This hub joins a moulded tyre to the driven axle of a welding carriage. Take its inner face as datum.

- The axle end is 11.98 mm thick and enters 8.5 mm. Its key, 4 × 4 × 8 mm, is centred 4.5 mm in, and the key's top lies 7.5 mm from the axis.
- A sleeve of 18 mm outside diameter backs the inner face.
- An M4 button-head screw with a 0.5 mm lock washer holds the hub from outside. The head is 2.2 mm high and must not stand out past the tyre.
- The tyre is moulded onto the hub: 50 mm inside, 60 mm outside, 15 mm wide.

The drive is rated at 5.4 N m on the axle and peaks at 8.8 N m; at worst one wheel takes the whole peak. The plate is hot and dusty. We build 1,600 a year.

The tyre fixes the rim at 50 × 15 mm. A silicone tyre can slip round on smooth aluminium, so I roll a diamond knurl of 1 mm pitch over the rim's whole width before the tyre is moulded on, and the silicone keys into its grooves. Rolling raises the crests, so the rim is first turned a little under size, to finish 50 mm across them. The program draws the rim as a plain cylinder at the crests and calls for the knurl in a comment. I turn the hub from 6061-T6, which is light and strong enough at the key: 8.8 N m at 6 mm radius is 1,467 N, on a key flank 1.5 mm high and 4 mm long between its round ends, so 244 MPa. The alloy yields at about 275 MPa, so the peak leaves little in hand; the rated 5.4 N m gives 150 MPa.

The 12 mm bore is blind and 9 mm deep. The axle ends 0.5 mm before its floor, so the screw pulls the hub tight onto the sleeve. A 3 mm web with a 4.5 mm hole takes the screw.

Outside the web a dish 3 mm deep hides the washer and head, which together stand 2.7 mm high. The dish's sloping rim leaves a 2.5 mm land beside the tyre. The keyway is milled from the inner face to the depth of the bore; its round end clears the key's corners by 0.1 mm.

The part in FreeCAD (millimetres):

```python
"""Wheel hub."""

import FreeCAD as App
import Part
from FreeCAD import Vector

CLEAR = {2: 2.4, 3: 3.4, 4: 4.5, 5: 5.5, 6: 6.6}
WHEEL_W = 15
HUB_D = 50  # across the crests of the rim's diamond knurl: 1 mm pitch, whole width, rolled before the tyre is moulded on
HUB_DISH = 3
HUB_BORE = 9
HUB_DISH_RIM = [(HUB_D / 2 - 2.5, WHEEL_W), (HUB_D / 2 - 6, WHEEL_W - HUB_DISH)]
JOURNAL_D = 12
WHEEL_KEY = 4
HUB_KEYWAY = JOURNAL_D / 2 + 1.6


def slot(start, end, width):
    start, end = Vector(*start), Vector(*end)
    along = (end - start).normalize() * (width / 2)
    side = Vector(-along.y, along.x, 0)
    return Part.Face(Part.Wire([
        Part.LineSegment(start - side, end - side).toShape(),
        Part.Arc(end - side, end + along, end + side).toShape(),
        Part.LineSegment(end + side, start + side).toShape(),
        Part.Arc(start + side, start - along, start - side).toShape(),
    ]))


def spin(corners):
    """Revolves corners (radius, z) about the z axis."""
    points = [Vector(radius, 0, z) for radius, z in corners]
    profile = Part.Face(Part.makePolygon(points + points[:1]))
    return profile.revolve(Vector(0, 0, 0), Vector(0, 0, 1), 360)


r, floor = HUB_D / 2, WHEEL_W - HUB_DISH
part = spin([(JOURNAL_D / 2 + 0.4, 0), (r, 0), (r, WHEEL_W), *HUB_DISH_RIM, (CLEAR[4] / 2, floor),
             (CLEAR[4] / 2, HUB_BORE), (JOURNAL_D / 2, HUB_BORE), (JOURNAL_D / 2, 0.4)])
keyway = slot((0, 0), (HUB_KEYWAY, 0), WHEEL_KEY).extrude(Vector(0, 0, HUB_BORE))

result = part.cut(keyway).removeSplitter()
Part.show(result)
```
